This part joins two folding blades to the motor of a spray drone. Datum: the motor's top face and shaft axis.

- The motor has a 10 mm pilot, 3.6 mm high, and four M4 threads, 8 mm deep, on a 23 mm circle, two of them on the line of the pivots.
- Each blade turns on an M5 bolt, 34 mm from the axis. A strap ties the bolts' upper ends together, 14.4 mm above the blades' seat, resting on sleeves round the bolts.
- Blade roots are 26 mm wide: round behind the pivot, with straight sides for 14 mm beyond it.
- Folded blades lie square to the line of the pivots and must stop 2 to 3° past that.
- At 4,775 rpm each blade pulls 2.8 kN outward. Thrust is 167 N and torque 5.6 N m.
- Outdoors, wet. 6,000 a year.

Spinning at 4,775 rpm under 2.8 kN calls for sound, even metal, so the hub is milled from 6061-T6 bar in two set-ups and anodised.

It is a 26 mm wide bar with round ends under the blades, swelling to a 36 mm disc over the motor. The blade seats are 7.5 mm thick and tapped M5. The middle is cut down to 5 mm, so 12 mm screws reach 7 mm into the motor. Across the pilot and two screw holes, 17 × 5 mm remains. The strap takes about half of the 2.8 kN, and the other half gives about 16 MPa of tension here.

Two posts rise beside the pivots, with their outer faces 13.5 mm from the pivot axes. A blade's straight side clears them when square and touches at about 2.5° past. The posts end 0.2 mm under the strap, so the strap clamps on the sleeves and not on them.

The part in CadQuery (millimetres):

```python
"""Propeller hub. The two posts stop the blades when they lie folded."""

import cadquery as cq

BLADE_PIVOT = 34
BLADE_ROOT_T = 12
BLADE_WASHER_T = 0.8
HUB_W, HUB_DISC_D, HUB_FLOOR, HUB_SEAT, HUB_PILOT = 26, 36, 5, 7.5, 10
HUB_POST_Y, HUB_POST_HALF, HUB_POST_R = (15.5, 20.5), 13, 1.5
HUB_CIRCLE = 23  # four M4 on the motor's bell
STRAP_Z = HUB_SEAT + BLADE_ROOT_T + 3 * BLADE_WASHER_T
HUB_POST_TOP = STRAP_Z - 0.2
CLEAR = {3: 3.4, 4: 4.5, 5: 5.5}

hub = (
    cq.Workplane("XY")
    .slot2D(2 * BLADE_PIVOT + HUB_W, HUB_W, 90)
    .extrude(HUB_SEAT)
    .union(cq.Workplane("XY").circle(HUB_DISC_D / 2).extrude(HUB_SEAT))
    .edges("|Z")
    .filter(lambda e: 1 < abs(e.Center().y) < HUB_POST_Y[0])
    .fillet(8)
)

recess = (
    cq.Workplane("XY", origin=(0, 0, HUB_FLOOR))
    .rect(2 * HUB_DISC_D, 2 * HUB_POST_Y[0])
    .extrude(HUB_SEAT - HUB_FLOOR)
)

post_y = sum(HUB_POST_Y) / 2
posts = (
    cq.Workplane("XY", origin=(0, 0, HUB_SEAT))
    .pushPoints([(0, post_y), (0, -post_y)])
    .rect(2 * HUB_POST_HALF, HUB_POST_Y[1] - HUB_POST_Y[0])
    .extrude(HUB_POST_TOP - HUB_SEAT)
    .edges("|Z")
    .fillet(HUB_POST_R)
)

result = (
    hub.cut(recess)
    .union(posts)
    .faces("<Z")
    .workplane(origin=(0, 0, 0))
    .pushPoints([(0, BLADE_PIVOT), (0, -BLADE_PIVOT)])
    .hole(5)
    .faces("<Z")
    .workplane(origin=(0, 0, 0))
    .polarArray(HUB_CIRCLE / 2, 0, 360, 4)
    .hole(CLEAR[4])
    .faces("<Z")
    .workplane(origin=(0, 0, 0))
    .hole(HUB_PILOT)
)
```
